Around the strain-gauged tube of a nutrunner we need an enclosure that keeps oil mist off the gauges and carries a small circuit board's tray, without passing any torque between the flange in front and the gear housing behind. From the flange's rear face, the flange offers a 71.9 mm spigot up to 4 mm and two M4 threads, 8 mm deep, 11 mm either side and 46 mm above the axis; the housing's 71.5 mm spigot runs from 35.5 mm to its face at 39.5 mm, and both spigots hold a 1.5 mm O-ring on a 69.6 mm groove floor. The tray lies flat 54 mm above the axis, with M4 screws on the centre line at 22 and 33 mm and a 10 mm passage for the gauge leads at 10 mm; the loads are only tray, board and cover, for 150 spindles a year.

No torque may bypass the tube, so the barrel is fixed to the flange alone. It is 39 mm long and stops 0.5 mm short of the gear housing. At that end only the O-ring touches it.

The 72 mm bore leaves 1.2 mm over the groove floors and squeezes the 1.5 mm rings by a fifth. Both mouths are chamfered to let the rings in. Outside it is 80 mm round, a 4 mm wall, with a block 34 mm wide rising to the tray.

Two long M4 screws run through the block from the rear, their heads sunk 5 mm. They pass either side of the 10 mm lead hole, which opens into the bore. The tray's threads are blind and end above it.

The load is small, so plain C45 does, milled from a block from both ends and blackened. The block's inner corners have the cutter's radius, 4.2 mm.

The part in build123d (millimetres):

```python
"""Barrel."""

from dataclasses import dataclass
from math import radians, tan
from build123d import *

FORE = (-1, 0, 0)
AFT = (1, 0, 0)
DOWN = (0, 0, -1)
PITCH = {2.5: 0.45, 3: 0.5, 4: 0.7, 5: 0.8, 8: 1.25}  # ISO 261 coarse threads
FINE = 1  # pitch of all turned threads
DRILL_POINT = 118


@dataclass
class Drilling:
    """A hole: "plain", "reamed" or "tapped". A blind one ends in the drill's point; sink is its countersink's diameter."""

    at: tuple
    along: tuple
    d: float
    depth: float
    kind: str = "plain"
    blind: bool = False
    sink: float = 0

    @property
    def core(self):
        return round({"plain": self.d, "reamed": round(self.d) - (0.25 if self.d > 13 else 0.2), "tapped": self.d - PITCH.get(self.d, FINE)}[self.kind], 2)

    @property
    def core_depth(self):
        return self.depth + self.blind * {"plain": 0, "reamed": 0.6, "tapped": 2 * PITCH.get(self.d, FINE)}[self.kind]

    def seat(self, lift=0):
        return Plane(Vector(self.at) - Vector(self.along) * lift, z_dir=-Vector(self.along)).location

    def thread(self):
        return {"male": False, "d": self.d, "pitch": PITCH.get(self.d, FINE), "from": self.at, "to": Vector(self.at) + Vector(self.along) * self.depth}


BARREL_X = 20.5
GEAR_X = 60
BARREL_D = 80
BARREL_BORE = 72
BARREL_SCREWS = [(-11, 46), (11, 46)]
BARREL_L, BLOCK_W, BLOCK_TOP, BARREL_SEAT = GEAR_X - BARREL_X - 0.5, 34, 54, 34
BARREL_COUNTERBORES = [Drilling((BARREL_L, y, z), FORE, 8, BARREL_L - BARREL_SEAT) for y, z in BARREL_SCREWS]
BARREL_HOLES = [Drilling((BARREL_SEAT, y, z), FORE, 4.5, BARREL_SEAT) for y, z in BARREL_SCREWS]
LEAD_HOLE = Drilling((10, 0, BLOCK_TOP), DOWN, 10, 19)  # the bridge's plug passes it
TRAY_TAPS = [Drilling((x, 0, BLOCK_TOP), DOWN, 4, 8, "tapped", True) for x in (22, 33)]
STANDS, HANGS = (Align.CENTER, Align.CENTER, Align.MIN), (Align.CENTER, Align.CENTER, Align.MAX)


def cut_holes(holes):
    for hole in holes:
        with Locations(hole.seat(1.5)):
            Cylinder(hole.d / 2, hole.depth + 1.5, align=HANGS, mode=Mode.SUBTRACT)
        if hole.sink:
            with Locations(hole.seat(0.05)):
                Cone(0, hole.sink / 2 + 0.05, hole.sink / 2 + 0.05, align=HANGS, mode=Mode.SUBTRACT)
        if hole.blind:
            with Locations(hole.seat(-hole.core_depth)):
                Cylinder(hole.core / 2, hole.core_depth, align=STANDS, mode=Mode.SUBTRACT)
                Cone(0, hole.core / 2, hole.core / 2 / tan(radians(DRILL_POINT / 2)), align=HANGS, mode=Mode.SUBTRACT)


def cut_bore(d, x0, x1):
    with Locations(Plane.YZ.offset(x0)):
        Cylinder(d / 2, x1 - x0, align=STANDS, mode=Mode.SUBTRACT)


def barrel_outline():
    with BuildSketch(Plane.YZ) as outline:
        Circle(BARREL_D / 2)
        Rectangle(BLOCK_W, BLOCK_TOP, align=(Align.CENTER, Align.MIN))
        fillet(outline.vertices().group_by(Axis.Y)[-2], 4.2)  # the cutter's radius
    return outline.sketch


with BuildPart() as barrel:
    extrude(barrel_outline(), BARREL_L, dir=AFT)
    cut_bore(BARREL_BORE, 0, BARREL_L)
    chamfer(barrel.edges(Select.LAST).filter_by(GeomType.CIRCLE), 0.5)
    cut_holes([*BARREL_COUNTERBORES, *BARREL_HOLES, LEAD_HOLE, *TRAY_TAPS])

result = barrel.part
```
